- Keeps the front lever of a drive tray shut until a button is pressed. Must stay reliable after years latched at up to 60 °C.
- Datum, mm: x from the face's left edge, y back from the face, z from mid-height.
- Lever post, shut: x 32.6–36, front face y 5.85. It pulls forward with 12.5 N. On closing it arrives from the front and must push past.
- Button: its 45 degree ramp lies on the line x = y + 15.4 at rest and moves 2.5 back.
- Housing: slot for a 3 mm thick slider, front floor y 3.95, steel-backed rear y 18.1. An air plate, front face y 16.8, has its left edge at x 32.6.
- Coil spring, Ø3 outside, 0.3 wire, axis y 12.5, from a fixed end at x 8.8; pushes right with 1.2 to 2.2 N, 8.2 long when latched.
- Must stay in the housing before that is fitted. 500,000 a year.

This piece slides on plastic at every swap, so I mould it in acetal, which runs dry against PC-ABS. It is a flat plate 3 mm thick, parted at its middle, with no slides.

The nose reaches x 34.3, 1.7 mm in front of the lever's post. Its holding face is square to the pull, so load cannot cam it open. Even with 12.5 N at the very tip, the 1.7 x 3 mm root sees about 20 MPa. That is more than I would leave on acetal for years at 60 °C, but it does not last: the nose gives a little and the pull settles at the post's edge, 0.6 mm from the root, where it makes about 5 MPa. Acetal carries that. The nose's front slopes, so a closing lever pushes it aside.

A 45 degree face meets the button's ramp and turns 2.5 mm of press into 2.5 mm of travel, 0.8 mm more than the release needs.

The spring sits on a peg in a pocket at the left. At rest the catch stops against the air plate's edge, and a toe 1.6 mm thick hooks in front of the plate. That toe keeps button, catch and spring together while the housing is handled, as long as nobody presses the button. It hooks by only 1.4 mm, and a full press draws it back 2.5 mm, so carry the housing by its sides until it is fitted.

CAD program (CadQuery, mm):

```python
"""Catch."""

import cadquery as cq

T = 0.8
WALL_BACK = 19
WALL_Y = WALL_BACK - T
FOIL = 0.1
SEAT_Y = WALL_Y - FOIL
PLATE_Y = 16.8
BUTTON_FRONT = 1.4
STROKE = 2.5
PLAY = 0.2
RAMP_X = 16.8
RAMP_L = 4.8
CATCH_T, CATCH_Y, CATCH_RIGHT, NOSE_X, NOSE_Y = 3, 4.1, 32, 34.3, 5.8
CATCH_STOP, TOE_X, TOE_T = 32.6, 34, 1.6                    # the plate's edge stops the catch, and its toe hooks before it
SPRING_OD = 3
SPRING_WIRE = 0.3
SPRING_Y = 12.5
SPRING_X = (8.8, 17)


def side(x):
    """Sketch in y and z, facing right."""
    return cq.Workplane("YZ", origin=(x, 0, 0))


# Sliding catch with a lead-in on its nose
back, tail, seat = SEAT_Y - 0.05, SPRING_X[0] + STROKE + PLAY, SPRING_X[1]
valley = BUTTON_FRONT + RAMP_L + STROKE + 0.3
ramp = RAMP_X - BUTTON_FRONT
arm = ramp + valley + 2.4
pocket, toe = SPRING_OD / 2 + PLAY, PLATE_Y - 0.25
points = [(NOSE_X, NOSE_Y), (CATCH_RIGHT, NOSE_Y), (CATCH_RIGHT, toe - TOE_T), (TOE_X, toe - TOE_T), (TOE_X, toe), (CATCH_STOP, toe),
          (CATCH_STOP, back), (tail, back), (tail, SPRING_Y + pocket), (seat, SPRING_Y + pocket),
          (seat, SPRING_Y - pocket), (seat - 3, SPRING_Y - pocket), (seat - 3, valley), (seat, CATCH_Y), (ramp + CATCH_Y, CATCH_Y),
          (ramp + valley, valley), (arm, valley), (arm, CATCH_Y), (NOSE_X - 1.3, CATCH_Y), (NOSE_X, NOSE_Y - 0.3)]
outline = cq.Sketch().polygon(points + points[:1]).vertices().fillet(0.2)
window = (
    cq.Workplane("XY")
    .center((seat + CATCH_RIGHT) / 2, (valley + back) / 2)
    .rect(CATCH_RIGHT - seat - 6, back - valley - 5.5)
    .extrude(CATCH_T / 2, both=True)
    .edges("|Z")
    .fillet(1)
)
# peg for the spring
peg = side(seat).center(SPRING_Y, 0).circle(SPRING_OD / 2 - SPRING_WIRE - 0.1).extrude(-4.5)
catch = (
    cq.Workplane("XY")
    .placeSketch(outline)
    .extrude(CATCH_T / 2, both=True)
    .cut(window)
    .union(peg)
)

result = catch
```
